Three greased gears turn a robot arm's elbow, and this is the upper half of their case; its partner meets it on the arm's middle plane, and both go on after the forearm is in place. Measured back from the elbow axis and up from the cheek's inner face, gears 51 mm across turn at 0 and 48 mm, from 0.5 to 10.5 mm high, the first with a 42 mm hub up to the forearm at 12.5 mm and the second on a 13 mm axle; a pinion 30 mm across turns at 85.5 mm, up to 12.5 mm high, with a 20 mm hub up to 20.5 mm. The cheek is 6 mm thick and 52 mm wide, rounded about the elbow axis, with M3 threads in its edge at 22 and 92 mm, a sleeve begins at 112 mm, dust is about, and two are needed a year.

The forearm is already on when the cover comes, so the case must close from the side. That is why it is split along the middle plane, with each half reaching round its half of the hub and the axle.

The tight place is between the first gear's teeth at 10.5 mm and the forearm at 12.5 mm. A lid 1.1 mm thick, from 11 to 12.1 mm, leaves 0.5 mm below and 0.4 mm above. Over the pinion, which stands higher, the lid rises into a flat-topped half-round cup of 16 mm inner radius with 0.5 mm over the pinion's end.

The side wall is 1.8 mm thick where it laps the cheek's edge and takes two M3 screws. Beside the gears it is 1.4 mm, which clears their teeth by 0.9 mm. It carries no load, so thin PA12 will do, and powder printing makes cup, lid and wall together.

The model, in FreeCAD:

```python
"""Upper gear cover. One half of the elbow gears' grease case. It is screwed to the cheek's edge, and its lid passes between the gear on the elbow axis and the forearm.
X, or u, runs along the arm from the shoulder's axis to the elbow's at 382; the cheek's inner face lies at Z = -25."""

import FreeCAD as App
import Part
from FreeCAD import Vector

PRINT_GAP = 0.4  # across a printed hole, for what slides in or is bonded with epoxy
UPPER_L = 382
TUBE = (40, 50)
CHEEK_Z = TUBE[1] / 2
CHEEK_T = 6
ELBOW_CHEEK_R = 26
UPPER_SLEEVE = (211, 270)
ELBOW_MODULE = 1.5
ELBOW_TEETH = 32
ELBOW_PINION_TEETH = 18
IDLER_U = UPPER_L - ELBOW_MODULE * ELBOW_TEETH
ELBOW_MOTOR_U = IDLER_U - ELBOW_MODULE * (ELBOW_TEETH + ELBOW_PINION_TEETH) / 2
COVER_T, COVER_LID, COVER_SCREW_US, ELBOW_GEAR_HUB = 1.8, (-14, -12.9), (290, 360), (42, 2)
CLEARANCE = {2: 2.4, 2.5: 2.9, 3: 3.4, 4: 4.5, 5: 5.5, 6: 6.6, 8: 9}
Y = Vector(0, 1, 0)
Z = Vector(0, 0, 1)


def drilled(d, points, along, depth):
    return [Part.makeCylinder(d / 2, depth, point, along) for point in points]


def clear(m, points, along, depth):
    return drilled(CLEARANCE[m], points, along, depth)


def elbow_outline(grow, start, z):
    """The cheeks' outline round the gears, from u = start on."""
    r = ELBOW_CHEEK_R + grow
    low, high = Vector(UPPER_L, -r, z), Vector(UPPER_L, r, z)
    sides = Part.makePolygon([high, Vector(start, r, z), Vector(start, -r, z), low])
    end = Part.Arc(low, Vector(UPPER_L + r, 0, z), high).toShape()
    return Part.Face(Part.Wire(sides.Edges + [end]))


start, bottom, (under, top) = UPPER_SLEEVE[1] + PRINT_GAP, -CHEEK_Z - CHEEK_T + 0.2, COVER_LID
motor = Vector(ELBOW_MOTOR_U, 0, under)

cover = elbow_outline(COVER_T, start, bottom).extrude(Z * (top - bottom))
cover = cover.fuse(Part.makeCylinder(17.5, 11.2, motor))
cover = cover.cut(Part.makeCylinder(16, 10, motor))
cover = cover.cut(elbow_outline(0, start, bottom).extrude(Z * (0.2 - CHEEK_Z - bottom)))
cover = cover.cut(elbow_outline(0.4, start + 1.5, 0.2 - CHEEK_Z).extrude(Z * (under + CHEEK_Z - 0.2)))

holes = drilled(ELBOW_GEAR_HUB[0] + 1, [Vector(UPPER_L, 0, under)], Z, top - under)
holes += drilled(13 + PRINT_GAP, [Vector(IDLER_U, 0, under)], Z, top - under)
holes += clear(3, [Vector(u, ELBOW_CHEEK_R + COVER_T, -CHEEK_Z - CHEEK_T / 2) for u in COVER_SCREW_US], Y * -1, COVER_T + 0.2)
for hole in holes:
    cover = cover.cut(hole)

half = Part.makeBox(200, 50, 50, Vector(250, 0.1, -40))
result = cover.common(half).removeSplitter()
Part.show(result)
```
